- Staff push and steer a 125 kg hospital cart by this bar, with one hand or two.
- Datum: cart's middle, x rearward. The bar's two ends point forward at x 234, 208 mm either side of the middle, 926 mm above the floor.
- A plug, made to suit the bar, continues each end through the cabinet cover to the frame.
- The cabinet's rear face stands at about x 230 at this height. A gloved hand needs 100 mm behind it.
- Room: up to x 470, where the casters swing.
- Worst load: 300 N straight down in the middle of the bar.
- Disinfectant every day; no edges or pockets that hold dirt.
- Quantity: 100 a year.

One bent tube gives a smooth bar with no joint where hands go. It is 6061 aluminium, bent soft and aged afterwards, and coated once the plugs are welded in.

An outside diameter of 28 mm fills a hand. The legs run 192 mm back to x 426, which leaves about 180 mm between bar and cabinet. The outside of the bar, at x 440, stays inside the casters' swing.

The load settles the wall. Each leg takes 150 N on a 192 mm lever: 28.8 N·m at the welded end. With a 2 mm wall the section modulus is 992 mm³, so the stress is 29 MPa. If someone hangs on one corner it doubles to 58 MPa. That matters because welding softens the metal just there.

Both bends have a 60 mm centre-line radius, a little over twice the diameter.

CAD program (CadQuery, mm):

```python
"""Push handle. x and y as in the cart; z = 0 is the bar's centre line, 926 above the floor."""

import cadquery as cq

HANDLE_D = 28
HANDLE_WALL = 2
HANDLE_Y = 208
HANDLE_X = (234, 426)
HANDLE_R = 60


def make_push_handle():
    x0, x1 = HANDLE_X
    path = (
        cq.Workplane("XY")
        .moveTo(x0, -HANDLE_Y)
        .lineTo(x1 - HANDLE_R, -HANDLE_Y)
        .tangentArcPoint((x1, -HANDLE_Y + HANDLE_R), relative=False)
        .lineTo(x1, HANDLE_Y - HANDLE_R)
        .tangentArcPoint((x1 - HANDLE_R, HANDLE_Y), relative=False)
        .lineTo(x0, HANDLE_Y)
    )
    return (
        cq.Workplane("YZ", origin=(x0, -HANDLE_Y, 0))
        .circle(HANDLE_D / 2)
        .circle(HANDLE_D / 2 - HANDLE_WALL)
        .sweep(path)
    )


result = make_push_handle()
```
